Each landing leg of a small drone plugs up into its arm and must come out again for replacement. Design the socket.

The arm is a carbon square tube, 15 × 15 with 1 mm walls, and may be drilled through top and bottom. Heights count from its underside. Motor wires run along one inner flank and leave 4.3 mm free from the arm's centre line on that side. They are in place before the socket goes in.

The leg is a 6 mm round tube. Its top end is a flat metal face with an M2.5 thread, 6.5 deep, on the axis. An M2.5 × 8 button screw comes down from above the arm.

Loads: 20 N sideways at the floor, 184 mm below, and 300 N straight up in a hard landing. The carbon walls must not be crushed. Outdoor use; 800 a year, four to an aircraft.

The sideways load wants two supports as far apart as possible, so the bush spans the arm and is bonded in both walls. The upper wall then takes 20 × 184.5 / 14 = 264 N, or 53 MPa on a 5 mm neck.

An 8 mm shank clears the wires by 0.3. Its 6.1 bore is 14 deep, and the leg stands on the bore's floor. A 300 N landing gives 14 MPa in the wall round the bore.

That push leaves through a 15 mm flange, as wide as the arm, which lifts under both flanks. The shoulder stops 0.2 short of the upper wall, so it doesn't push there. The neck stands 0.2 proud on top, so the screw's head bears on metal and not on carbon. With 3.2 under the head, 4.8 of thread enters the leg.

All of it is round, so it is turned from 6061 bar, with the socket bored in a second chucking. Anodising separates it from the carbon.

The model, in OpenSCAD:

```openscad
// Leg bush. A socket, bonded in both walls once the wires are in. The leg stands on its floor, and its flange lifts the arm under both flanks

$fn = 96;

ARM = 15;
ARM_WALL = 1;
M25_CLEAR = 2.8;
BOND = 0.2;  // the gap between the shoulder and the arm's upper wall
LEG_BUSH_D = 8;
LEG_BUSH_BORE = 6.1;
LEG_BUSH_DEEP = 12;
LEG_BUSH_SHOULDER = ARM - ARM_WALL - BOND;
LEG_BUSH_LEAD = 0.6;
LEG_NECK_D = 5;
LEG_NECK_TOP = ARM + 0.2;
LEG_FLANGE_D = ARM;
LEG_FLANGE_RIM = 0.8;
LEG_FLANGE_T = 2;
LEG_FLANGE_FOOT = 9;
BORE_CHAMFER = 0.4;
eps = 0.01;

r = LEG_BUSH_D / 2;
neck = LEG_NECK_D / 2;

module body() {
    rotate_extrude()
        polygon([
            [0, -LEG_FLANGE_T],
            [LEG_FLANGE_FOOT / 2, -LEG_FLANGE_T],
            [LEG_FLANGE_D / 2, -LEG_FLANGE_RIM],
            [LEG_FLANGE_D / 2, 0],
            [r, 0],
            [r, LEG_BUSH_SHOULDER - LEG_BUSH_LEAD],
            [r - LEG_BUSH_LEAD, LEG_BUSH_SHOULDER],
            [neck, LEG_BUSH_SHOULDER],
            [neck, LEG_NECK_TOP],
            [0, LEG_NECK_TOP]
        ]);
}

// The leg's socket, chamfered at its mouth
module socket() {
    translate([0, 0, -LEG_FLANGE_T - eps]) {
        cylinder(d = LEG_BUSH_BORE, h = LEG_FLANGE_T + LEG_BUSH_DEEP + eps);
        cylinder(r1 = LEG_BUSH_BORE / 2 + BORE_CHAMFER + eps,
                 r2 = LEG_BUSH_BORE / 2 - eps,
                 h = BORE_CHAMFER + 2 * eps);
    }
}

difference() {
    body();
    socket();
    translate([0, 0, -LEG_FLANGE_T - 1])
        cylinder(d = M25_CLEAR, h = LEG_FLANGE_T + LEG_NECK_TOP + 2);
}
```
